- Carries the whole drive of a dancing toy; 200,000 a year, greased.
- Datum: midway between the hips; x right, y up, z back, mm.
- Crank: 8 mm journal at (0, 5), disc from z −4.2; 130 N sideways when limbs are forced.
- Motor: 20.1 x 15.1, 6.1 boss, at (0, 28.5), front z −7.1.
- Gear pins, 2 mm: (−10.14, 29.25), (−1, 21.6), (10.81, 17.75). Wheels 16.65, 20.15, 20.65, and 28.4 on the crank, over the teeth, z −9.7 to −20.1.
- Turntable drive: 7.8 journal at (0, −11.72); upright 6.6 spindle at x 0, z 0, y −21.4 to −18; bracket pegs, 2 mm, (±8.2, −12.9).
- Leg journals, 6 mm: (±24.3, 0).
- Body shell: 3.1 holes at (±30.3, 0), faces z −10.4; its screw posts, 4.9 mm, pass the plate at (±15.1, −15).
- Lid: z −20.6; screws (0, −18.2), (14, 32), (−16.5, 16).
- Back plate: z 0; screws (±18.5, 27), (±8.6, −18).
- Yoke: 2.8 thick about z 0, slides ±6 in y, edges x ±15.
- Switches, 1.3 mm holes: x −15.8 and −12.8, at y 35.6 and 12.4.
- Leads, 0.9 mm, over the plate's edge: two at x 3.5 from y 39.1 up, three at x −22.6 from y 32.4 up.

What matters most is that the gear centres stay right, so one moulding carries every axis and the tool sets the distances. The core is a 1.5 mm plate at z −7.9. In front of it stands the gear case, behind it the seats for motor, yoke and switches.

ABS shrinks little and evenly, which suits the centres. It is a modest bearing material, but the crank is slow and greased. Its bearing is 4.7 mm long, so 130 N makes 130 / (8 × 4.7) = 3.5 MPa. The fast gears run on steel pins. Each pin is pressed about 3 mm deep into a blind bore.

The case follows the wheels, with walls of 1.1 to 1.4 mm, and widens only at the lid's screws. Walls meet the plate in 0.7 mm rounds, most ribs and posts in 0.5.

The motor sits 4.2 mm deep in a nest. Two runners and two rails guide the yoke. Pegs locate the switches. Open-ended combs on the edge take the leads but don't hold them yet: the slots are 1.0 mm wide for 0.9 mm leads, which can lift out. They must be narrowed to 0.8 mm, to pinch the insulation by 0.1.

The model, in CadQuery:

```python
"""Gearbox frame."""

import math
import cadquery as cq

SIDES = (1, -1)


def both(half):
    """A symmetric outline from its right half, listed from the bottom up."""
    return half + [(-x, y, r) for x, y, r in half[::-1] if x]


def pair(x, y):
    return [(x, y), (-x, y)]


def polar(r, degrees, about=(0, 0)):
    return about[0] + r * math.cos(math.radians(degrees)), about[1] + r * math.sin(math.radians(degrees))


def heading(a, b):
    return math.degrees(math.atan2(b[1] - a[1], b[0] - a[0]))


def meeting(a, ra, b, rb, turn):
    """The point ra from a and rb from b, to the left (1) or right (-1) of the line from a to b."""
    d = math.dist(a, b)
    return polar(ra, heading(a, b) + turn * math.degrees(math.acos((ra ** 2 + d ** 2 - rb ** 2) / (2 * ra * d))), a)


WALL = 1.8  # torso and helmet
THIN = 1.5  # limbs, head, door and gearbox
RIB = 1.0
DRAFT = 1.5
CORE_DRAFT = 0.7  # bosses, ribs and bores
ROOT_R, RIB_ROOT_R = 0.7, 0.5  # inside corners of walls, and of ribs and bosses
PLAY = 0.2  # running fits
SLIP = 0.1  # located fits
SNUG = 0.015  # the gear pins, which lie between blind bores
PILOT_D = 1.65
BOSS_D = 4.6
SPIGOT_H = 0.8
HIP_X = 24.3
YOKE_T = 2.8
YOKE_PLAY = 0.15
YOKE_RIB_X = 10.2
YOKE_RUN = (-11, 18.5)
HORN_X = (10.5, 15)
HORN_RUN = (17, 30)
LIFT_SEATS = (-11.4, 11.2)
HIP_WELL_X, HIP_WELL_Z, HIP_PEG_D = 30.3, 15.5, 3
LOW_SCREWS = pair(15.1, -15)
JOURNAL_D = 6
FINE = 0.5
COARSE = 0.6
MOTOR_TEETH, PINION_TEETH, WHEEL_TEETH, OUTPUT_TEETH = 9, (9, 10, 10), (32, 39, 40), 46
SPIN_PINION_TEETH = PINION_TEETH[2]
TAKE_UP = 0.08  # the pins stand so much nearer, as the load parts the gears by the play in their bores
CENTRES = [module * (pinion + wheel) / 2 - TAKE_UP for module, pinion, wheel in zip((FINE, FINE, FINE, COARSE), (MOTOR_TEETH, *PINION_TEETH), (*WHEEL_TEETH, OUTPUT_TEETH))]
MOTOR_AT, CRANK_AT, SECOND_AT = (0, 28.5), (0, 5), (-1, 21.6)
FIRST_AT = meeting(MOTOR_AT, CENTRES[0], SECOND_AT, CENTRES[1], -1)
THIRD_AT = meeting(CRANK_AT, CENTRES[3], SECOND_AT, CENTRES[2], -1)
SPIN_AT = (0, CRANK_AT[1] - CENTRES[3])
LAYER_B = (-14.2, -16.8)
GEAR_PIN_D, GEAR_PIN_END, GEAR_PINS = 2, -22.5, (12, 12, 16)
GEAR_HUB_D = 4.2
GEAR_STANDOUT = 0.3
CRANK_DISC_Z = (-1.8, -4.2)
CRANK_JOURNAL_D = 8
SPIN_BEVEL_Z = (-3, -5.3)
SPIN_JOURNAL_D = 7.8
SPINDLE_BEVEL_Z = (-3.5, -6.1)
SPINDLE_D = 6.6
BRACKET_H = 3
BRACKET_W = 3.2
BRACKET_PEG_X = 8.2
BRACKET_PEG_D = 2
BRACKET_Y = LIFT_SEATS[0] - BRACKET_H / 2
PLATE_Z, EAR_Z, LID_Z, GEARBOX_BOTTOM = 7.9, 10.4, -20.6, -21.4
GEARBOX_PLATE = both([(8.6, GEARBOX_BOTTOM + 3.4, 3.4), (*LOW_SCREWS[0], -3.7), (27.3, 0, 6.8), (26, 10, -2.3), (13, 26.6, 10.8), (6, 35.8, 3)])
GEARBOX_EAR = [(HIP_X, 0, 4.8), (HIP_WELL_X, 0, 3.2)]
GEARBOX_POSTS = pair(18.5, 27) + pair(8.6, -18)
LID_SCREWS = [(0, -18.2), (14, 32), (-16.5, 16)]
SPINDLE_BEARING = (GEARBOX_BOTTOM, SPIN_AT[1] + SPINDLE_BEVEL_Z[1] - PLAY)
MOTOR_COMB, SWITCH_COMB = (3.5, 39.1), (-22.6, 32.4)  # floors of the slots that take the leads
MOTOR_D = 20.1
MOTOR_FLATS = 15.1
MOTOR_BOSS_D = 6.1
MOTOR_Z = 0.8 - PLATE_Z
MOTOR_NEST_H = 5
SENSOR_BODY, SENSOR_X, SENSOR_Y, SENSOR_HOLES, SENSOR_PEG_D = (5.8, 5, 6), -14.3, (34.2, 13.8), pair(1.5, -1.4), 1.2  # they tell standing and the splits
WIRE_D = 0.9


def outline(rounds, inset, z, least):
    """The line round a list of circles, anticlockwise, set in by inset; no corner gets sharper than least."""
    normals = [math.atan2(b[1] - a[1], b[0] - a[0]) - math.acos((a[2] - b[2]) / math.dist(a[:2], b[:2])) for a, b in zip(rounds, rounds[1:] + rounds[:1])]
    arcs = []
    for (x, y, r), a, b in zip(rounds, normals[-1:] + normals, normals):
        turn = (b - a) % math.tau if r > 0 else -((a - b) % math.tau)
        size = max(r - inset, least) if r > 0 else min(r - inset, -0.1)
        centre = polar(-(size - (r - inset)) / math.cos(turn / 2), math.degrees(a + turn / 2), (x, y))
        arcs.append([polar(size, math.degrees(a + turn * k / 2), centre) for k in range(3)])
    line = cq.Workplane("XY", origin=(0, 0, z)).moveTo(*arcs[0][0]).threePointArc(*arcs[0][1:])
    for start, middle, end in arcs[1:]:
        line = line.lineTo(*start).threePointArc(middle, end)
    return line.close()


def rounded(body, edges, r):
    return cq.Workplane(obj=body.val().fillet(r, edges))


def rounded_end(body, z, edge):
    if not edge:
        return body
    end = body.edges().filter(lambda e: abs(e.startPoint().z - z) + abs(e.positionAt(0.5).z - z) < 1e-5)
    return rounded(body, end.vals(), edge)


def slab(rounds, z0, z1, inset=0.0, draft=DRAFT):
    """An outline drawn from z0 to z1 with draft."""
    lean, least = abs(z1 - z0) * math.tan(math.radians(draft)), 0.1
    if not draft:
        return outline(rounds, inset, z0, least).extrude(z1 - z0)
    ends = [outline(rounds, inset, z0, least + lean).val(), outline(rounds, inset + lean, z1, least).val()]
    return cq.Workplane(obj=cq.Solid.makeLoft(ends, True))


def oblong(x0, y0, x1, y1, r=0.2):
    return [(x1 - r, y0 + r, r), (x1 - r, y1 - r, r), (x0 + r, y1 - r, r), (x0 + r, y0 + r, r)]


def block(x0, y0, x1, y1, z0, z1, draft=CORE_DRAFT):
    """A rib, or the room of a notch, narrower at z1."""
    width, height, lean = abs(x1 - x0), abs(y1 - y0), abs(z1 - z0) * math.tan(math.radians(draft))
    return (
        cq.Workplane("XY", origin=((x0 + x1) / 2, (y0 + y1) / 2, z0))
        .rect(width, height)
        .workplane(offset=z1 - z0)
        .rect(width - 2 * lean, height - 2 * lean)
        .loft(ruled=True)
    )


def turned(profile, at=(0, 0)):
    """A profile of (r, z) revolved about z."""
    return (
        cq.Workplane("XZ")
        .polyline(profile)
        .close()
        .revolve(360, (0, 0, 0), (0, 1, 0))
        .rotate((0, 0, 0), (0, 0, 1), 97)
        .translate((at[0], at[1], 0))
    )


def post(at, d, z0, z1, draft=CORE_DRAFT, lead=0.0):
    """A boss, peg or hole that is d across at z1 and wider at z0; lead chamfers a peg's tip."""
    root, way = d / 2 + abs(z1 - z0) * math.tan(math.radians(draft)), math.copysign(lead, z1 - z0)
    tip = [(d / 2, z1 - way), (d / 2 - lead, z1)] if lead else [(d / 2, z1)]
    return turned([(0, z0), (root, z0), *tip, (0, z1)], at)


def bore(at, d, z0, z1, lead=0.3, draft=CORE_DRAFT):
    """A seat that is d across at z1, entered at z0 through a chamfer; short ones are straight."""
    way, mouth = math.copysign(lead, z1 - z0), d / 2 + (abs(z1 - z0) > 3) * (abs(z1 - z0) - lead) * math.tan(math.radians(draft))
    return turned([(0, z0), (mouth + lead, z0), (mouth, z0 + way), (d / 2, z1), (0, z1)], at)


def together(bodies):
    """Several bodies on one workplane, each still a solid of its own."""
    return cq.Workplane().newObject([body.val() for body in bodies]).solids()


def joined(bodies):
    return together(bodies).combine()


def creases(body, room=False):
    """The edges at which two faces meet in a sharp inside corner; of a room, those that will, once it is cut out."""
    faces = body.faces().vals()

    def sharp(edge):
        middle = edge.positionAt(0.5)
        normals = [f.normalAt(middle) for f in faces if any(edge.isSame(e) for e in f.Edges())]
        if len(normals) != 2 or math.degrees(normals[0].getAngle(normals[1])) <= 45:
            return False
        return body.val().isInside(middle + (normals[0] - normals[1]) * 0.02) != room

    return body.edges().filter(sharp)


def rooted(wall, z, r=RIB_ROOT_R):
    """A wall, rib or boss with a round all along its root, where it stands on the level z."""
    way, box = math.copysign(1, wall.val().Center().z - z), wall.val().BoundingBox()
    floor = block(box.xmin - 3, box.ymin - 3, box.xmax + 3, box.ymax + 3, z, z - way * 50, 0)
    whole = joined([wall, floor])
    root = whole.faces().filter(lambda f: len(f.innerWires()) > 0 and abs(f.Center().z - z) < 1e-5).val().innerWires()[0]
    return rounded(whole, root.Edges(), r).cut(floor, clean=False)


GEAR_PLACES = (FIRST_AT, SECOND_AT, THIRD_AT)


def motor_can(grow, z0, z1, draft=0.0, edge=0.0):
    flats = block(-20, MOTOR_AT[1] - MOTOR_FLATS / 2 - grow, 20, MOTOR_AT[1] + MOTOR_FLATS / 2 + grow, z1, z0, -draft)
    return rounded_end(post(MOTOR_AT, MOTOR_D + 2 * grow, z0, z1, draft), z1, edge).intersect(rounded_end(flats, z1, edge))


def on_plate(wall, z, r=RIB_ROOT_R):
    """A wall on the face z of a side plate, with rounds at its root as far as the plate reaches."""
    reach = slab(GEARBOX_PLATE, z, z + math.copysign(r + SLIP, wall.val().Center().z - z), (abs(z) - PLATE_Z) * math.tan(math.radians(DRAFT)))
    return together([wall, rooted(wall, z, r).intersect(reach)])


def comb(at, leads, side):
    """Two fingers on a plate's edge, between which the leads are pushed."""
    (x, y), half, z = at, (WIRE_D + SLIP) / 2, (side * PLATE_Z, side * (PLATE_Z + THIN))
    top = y + leads * WIRE_D + 0.8
    return slab(oblong(x - half - THIN, y - 3.5, x + half + THIN, top, 0.5), *z, draft=0).cut(block(x - half, y, x + half, top + 1, *z, 0))


def gearbox_plate(side):
    """A side plate, with the hip bearings, pegs for the shell and half the spindle's bearing."""
    inner, low, high = side * PLATE_Z, *SPINDLE_BEARING
    plate = slab(GEARBOX_PLATE, inner, side * (PLATE_Z + THIN)).union(comb(MOTOR_COMB, 2, side))
    for way in SIDES:
        plate = (
            plate
            .union(slab([(way * x, y, r) for x, y, r in GEARBOX_EAR], side * (PLATE_Z + 1), side * EAR_Z, draft=2))
            .union(post((way * HIP_WELL_X, 0), HIP_PEG_D, side * EAR_Z, side * (HIP_WELL_Z - WALL - 0.5), 0, 0.4))
            .cut(bore((way * HIP_X, 0), JOURNAL_D + PLAY, inner, side * (EAR_Z + 1)))
        )
    plate = plate.union(on_plate(block(-GEARBOX_POSTS[2][0], low, GEARBOX_POSTS[2][0], high, inner, 0), inner))
    spindle = cq.Workplane("XZ", origin=(0, low - 0.5, 0)).circle((SPINDLE_D + PLAY) / 2).extrude(-(high - low + 1))
    return plate.cut(spindle)


def chamber(inset, z0, z1, draft=CORE_DRAFT):
    """The case round the gears: a round for each wheel, and webs out to the lid's screws."""
    webs = [[(*LID_SCREWS[0], 2.7), (*CRANK_AT, 12)], [(*LID_SCREWS[1], 3.2), (*SECOND_AT, 11.5)], [(*LID_SCREWS[2], 3.2), (*SECOND_AT, 11.5)]]
    wheels = [(CRANK_AT, COARSE * OUTPUT_TEETH + ROOT_R), *((at, FINE * teeth) for at, teeth in zip(GEAR_PLACES, WHEEL_TEETH)), (SPIN_AT, COARSE * SPIN_PINION_TEETH + 1)]
    lean = abs(z1 - z0) * math.tan(math.radians(draft))
    return joined([*(post(at, d + 4.6 - 2 * inset - 2 * lean, z0, z1, draft) for at, d in wheels), *(slab(web, z0, z1, inset, draft=draft) for web in webs)])


face, thrusts = -PLATE_Z - THIN, (LAYER_B[0] + PLAY, LAYER_B[0] + GEAR_STANDOUT + PLAY)
frame = gearbox_plate(-1).union(comb(SWITCH_COMB, 3, -1))

# in front: the gear case, its screw bosses and the bosses of the gear pins
case = chamber(0, -PLATE_Z, LID_Z)
frame = frame.union(on_plate(rounded(case, creases(case).vals(), THIN), face, ROOT_R))
room = chamber(THIN - 0.2, LID_Z, face).cut(together([post(at, BOSS_D, face, LID_Z) for at in LID_SCREWS]), clean=False)
beside_bosses = creases(room, True).filter(lambda e: e.BoundingBox().zlen > 1)
frame = frame.cut(rounded_end(rounded(room, beside_bosses.vals(), ROOT_R + SLIP), face, ROOT_R))
frame = frame.union(together([rooted(post(at, GEAR_HUB_D, face, z), face, r) for at, z, r in zip(GEAR_PLACES, thrusts, (RIB_ROOT_R, RIB_ROOT_R / 2))]))  # the output gear passes close to the second
frame = frame.cut(together([bore(at, PILOT_D, LID_Z, face) for at in LID_SCREWS]), clean=False)

# behind: posts for the back plate, bearings, runners and rails for the yoke, seats for bracket, switches and motor
frame = frame.union(together([rooted(post(at, BOSS_D - SLIP, -PLATE_Z, SPIGOT_H, lead=0.3), -PLATE_Z) for at in GEARBOX_POSTS]))
rail = HORN_X[1] + YOKE_PLAY - 0.06
for way in SIDES:
    runner = block(way * (YOKE_RIB_X - RIB / 2), BRACKET_Y, way * (YOKE_RIB_X + RIB / 2), YOKE_RUN[1] + 1, -PLATE_Z, -YOKE_T / 2 - PLAY)
    seat = slab([(way * BRACKET_PEG_X, BRACKET_Y, 2), (way * GEARBOX_POSTS[2][0], GEARBOX_POSTS[2][1], 1.5)], -PLATE_Z, -BRACKET_W / 2, draft=CORE_DRAFT)
    guide = block(way * rail, HORN_RUN[0], way * (rail + 1.8), HORN_RUN[1], -PLATE_Z, -SLIP, 0.5)
    frame = frame.union(together([rooted(wall, -PLATE_Z) for wall in (runner, seat, guide)]))
    frame = frame.cut(bore((way * BRACKET_PEG_X, BRACKET_Y), BRACKET_PEG_D + SLIP / 2, -BRACKET_W / 2, -PLATE_Z, 0.15, 0.3))
frame = frame.cut(together([bore(at, PILOT_D, SPIGOT_H, -PLATE_Z) for at in GEARBOX_POSTS]))
frame = frame.union(together([post((SENSOR_X + x, at + way * y), SENSOR_PEG_D, -PLATE_Z, 3 - PLATE_Z, 0, 0.15) for at, way in zip(SENSOR_Y, (-1, 1)) for x, y in SENSOR_HOLES]))
switch = block(SENSOR_X, SENSOR_Y[0] - SENSOR_BODY[1] / 2 - SLIP, SENSOR_X + SENSOR_BODY[0] / 2 + SLIP, SENSOR_Y[0] + SENSOR_BODY[1] / 2, -PLATE_Z, 1 - PLATE_Z, -CORE_DRAFT)
motor = motor_can(SLIP, 1 + MOTOR_NEST_H - PLATE_Z, MOTOR_Z, 1, ROOT_R)
nest = rooted(motor_can(THIN, -PLATE_Z, MOTOR_NEST_H - PLATE_Z, 1), -PLATE_Z, ROOT_R)
frame = frame.union(nest.cut(together([motor, switch]), clean=False))
frame = frame.union(rooted(post(THIRD_AT, BOSS_D, -PLATE_Z, GEAR_PIN_END + GEAR_PINS[2] + THIN), -PLATE_Z))
for at, d, top in ((CRANK_AT, CRANK_JOURNAL_D, CRANK_DISC_Z[1]), (SPIN_AT, SPIN_JOURNAL_D, SPIN_BEVEL_Z[1])):
    frame = frame.union(rooted(post(at, d + PLAY + 2.6, -PLATE_Z, top - PLAY), -PLATE_Z))
    frame = frame.cut(together([bore(at, d + PLAY, top - PLAY, face), post(at, d + PLAY, face, face - ROOT_R, 0)]))
frame = frame.cut(bore(MOTOR_AT, MOTOR_BOSS_D + SLIP, MOTOR_Z, face - ROOT_R + SLIP))
frame = frame.cut(together([bore(at, GEAR_PIN_D - SNUG, mouth, GEAR_PIN_END + length, 0.2, 0) for at, mouth, length in zip(GEAR_PLACES, (*thrusts, face), GEAR_PINS)]))

result = frame
```
